Balls of up to 40.6 mm leave a launcher through this tube, which tilts in a guide while the throwing head turns round it. Distances are forward from the tilt axis. Left and right are as seen from the front. The guide's cheeks are 54.1 mm apart at the axis and hold the tube by an M4 screw on each side, with a 1.2 mm rubber washer at the right. The guide's face stands 5.2 mm behind the axis, and tilt must end at ±24°. The right cheek's front edge, 13 mm forward, carries a tilt scale that needs a pointer. The head's bore is 48.7 mm, and opens into a wider space from 22.2 to 25.8. A 4 mm ball in the head, 30.7 forward, presses inward with 6 N and must find eight stations, 45° apart. A rib in the head, 2 mm thick and reaching in to radius 28.1, stands at the left at 0° and must be stopped at -195° and +150°, plus being counterclockwise from the front, against a hand's 2 N m. A leaf spring 5 mm wide is fixed inside the bore, with a hook round the tube's rear rim. Halls may be damp; 4,000 a year.

The tube is a bearing for hand movements, so I mould it in PA6, which slides on the head's plastic without grease. Its 48 mm outside leaves 0.7 mm in the head's bore, because nylon grows in damp air. The ball's bore widens forward from 43.6 mm, which is also its draft.

A flange of 55 mm, 2.4 mm thick, holds the head on. A lug on the flange reaches out to radius 31 and meets the head's rib. A hand's 2 N m is 2,000 / 29.5 = 68 N there. The lug's flanks lie where the rib's faces stand at the two end angles, so they meet flat.

Eight grooves, 0.7 mm deep, take the detent ball and run out at the front end, so the bore's slide forms them too. Two side lugs take M4 inserts; the right one is 1 mm shorter for the washer. The rear rim starts 5 mm ahead of the tilt axis, and so meets the guide at 24°. A shallow groove seats the leaf.

The part in build123d (millimetres):

```python
"""Discharge tube. The origin is on the tilt axis; forward is -y, right is +x and up is +z."""

import functools
import math
from build123d import *

DRAFT = 0.6
SPIN_STEP = 45  # eight spins round the full circle
SPIN_RANGE = (-195, 150)  # all eight lie between the stops; the longer way takes the lead of the head's motor up the left side, from which it comes
LUG_X, CHEEK_X, BARREL_D, BORE_D = 27, 29.2, 48, 43.4
LUG_END = {-1: LUG_X, 1: LUG_X - 1}
BARREL_Y, FLANGE_Y, FLANGE_R = (-5, -36), (-23.1, -25.5), 27.5
STOP_T = 2
STOP_LUG_R = FLANGE_R + 3.5
DETENT_R = 25.3
LEAF_W = 5
LEAF_SEAT = 22.3
sin = lambda a: math.sin(math.radians(a))
cos = lambda a: math.cos(math.radians(a))
tan = lambda a: math.tan(math.radians(a))
once = functools.cache


def level(axis, at):
    """The sketch plane square to an axis. Its coordinates are the other two axes, in the order x, y, z."""
    return {"x": Plane.YZ.offset(at), "y": Plane.XZ.offset(-at), "z": Plane.XY.offset(at)}[axis]


def rect(u0, u1, v0, v1, r=0):
    return [(u0, v0, r), (u1, v0, r), (u1, v1, r), (u0, v1, r)]


def outline(corners, inset=0):
    """A closed line through corners (u, v) or (u, v, radius), set in by inset."""
    points = [Vector(c[0], c[1]) for c in corners]
    hand = math.copysign(1, sum(p.cross(q).Z for p, q in zip(points, points[1:] + points[:1])))
    turns = []
    for k, (c, p) in enumerate(zip(corners, points)):
        a, b = (p - points[k - 1]).normalized(), (points[(k + 1) % len(points)] - p).normalized()
        p = p + Vector(-(a + b).Y, (a + b).X) * (hand * inset / (1 + a.dot(b)))
        r = max(c[2] - inset * math.copysign(1, a.cross(b).Z * hand), 0.3) if len(c) > 2 and c[2] else 0
        half = math.radians(a.get_angle(b)) / 2
        turns.append((p - a * r * math.tan(half), p + (b - a).normalized() * r * (1 / math.cos(half) - 1), p + b * r * math.tan(half), r))
    edges = []
    for (start, mid, end, r), after in zip(turns, turns[1:] + turns[:1]):
        edges += ([Edge.make_three_point_arc(start, mid, end)] if r else []) + [Edge.make_line(end, after[0])]
    return Wire(edges)


def prism(axis, corners, a, b, inset=0, draft=DRAFT, edge=0, far=None):
    """An outline at a, extruded to b with draft, or lofted to the outline far. edge rounds the end at b."""
    end = level(axis, b)
    solid = Solid.make_loft([level(axis, a) * outline(corners, inset), end * outline(far or corners, inset + abs(b - a) * tan(draft) * (not far))], True)
    return solid.fillet(edge, solid.edges().filter_by(lambda e: all(abs(end.to_local_coords(e @ t).Z) < 1e-4 for t in (0, 0.5)))) if edge > 0 else solid


def rod(axis, spot, d, a, b, draft=0, far=None):
    """A cylinder from a to b; with draft, or another diameter at its far end, a cone."""
    start = level(axis, a).from_local_coords(spot)
    plane, far = Plane(start, z_dir=level(axis, b).from_local_coords(spot) - start), far or d - 2 * abs(b - a) * tan(draft)
    return Solid.make_cylinder(d / 2, abs(b - a), plane) if far == d else Solid.make_cone(d / 2, far / 2, abs(b - a), plane)


def pad(*sizes, **more):
    add(prism(*sizes, **more))


def cut(*solids):
    add(list(solids), mode=Mode.SUBTRACT)


def holes(axis, spots, d, a, b, draft=0, far=None):
    cut(*[rod(axis, spot, d, a, b, draft, far) for spot in spots])


def turned(profile, axis=Axis.Z, mode=Mode.ADD):
    """Revolves a profile of (radius, place along the axis)."""
    corners = [(0, t, r) if axis == Axis.Y else (0, r, t) for r, t in profile]
    revolve(Face(Wire.make_polygon(corners)), axis, mode=mode)


CHEEK_R = 13
LEAF_PLACE = Rot(0, -57, 0)  # high in the bore, between two grooves, where its hook passes the guide at full tilt


def leaf_seat():
    return LEAF_PLACE * prism("y", rect(18, LEAF_SEAT, -LEAF_W / 2 - 0.6, LEAF_W / 2 + 0.6), BARREL_Y[1], 7, far=rect(18, LEAF_SEAT, -LEAF_W / 2 - 0.1, LEAF_W / 2 + 0.1))


def stop_lug():
    """The outline of the lug on the flange: its flanks lie where the head's rib stands at the two ends of the spin."""
    flanks = [[(-r * cos(a) - s * STOP_T / 2 * sin(a), -r * sin(a) + s * STOP_T / 2 * cos(a)) for r in (FLANGE_R - 1, STOP_LUG_R)] for a, s in zip(SPIN_RANGE, (1, -1))]
    return flanks[0] + flanks[1][::-1]


@once
def make_discharge_tube():
    """The head turns on it. Two lugs hang it in the guide; its grooves take the detent, and a third lug, on its flange, ends the spin."""
    r = BARREL_D / 2
    with BuildPart() as p:
        turned([(0, BARREL_Y[0]), (r, BARREL_Y[0]), (r, FLANGE_Y[0] + 0.1), (FLANGE_R, FLANGE_Y[0] - 0.1), (FLANGE_R, FLANGE_Y[1]), (r, FLANGE_Y[1]), (r - 0.12, BARREL_Y[1]), (0, BARREL_Y[1])], Axis.Y)
        pad("y", stop_lug(), FLANGE_Y[1] + STOP_T, FLANGE_Y[1])
        for s in (-1, 1):
            pad("x", [(6.5, -6.5, 6.4), (6.5, 6.5, 6.4), (-9, 6.5, 2), (-9, -6.5, 2)], s * 20, s * LUG_END[s], draft=1)
        pad("x", rect(-CHEEK_R - 1.1, -CHEEK_R - 0.2, -0.5, 0.5), 23, CHEEK_X - 0.5)  # the scale's pointer
        holes("y", [(0, 0)], BORE_D + 0.9, BARREL_Y[1], 7, draft=DRAFT)
        holes("y", [((DETENT_R + 0.2) * cos(a), (DETENT_R + 0.2) * sin(a)) for a in range(0, 360, SPIN_STEP)], 4.4, BARREL_Y[1], FLANGE_Y[1] - 2.8)
        cut(leaf_seat())
        holes("x", [(0, 0)], 4.95, -30, 30)
    return p.part


result = make_discharge_tube()
```
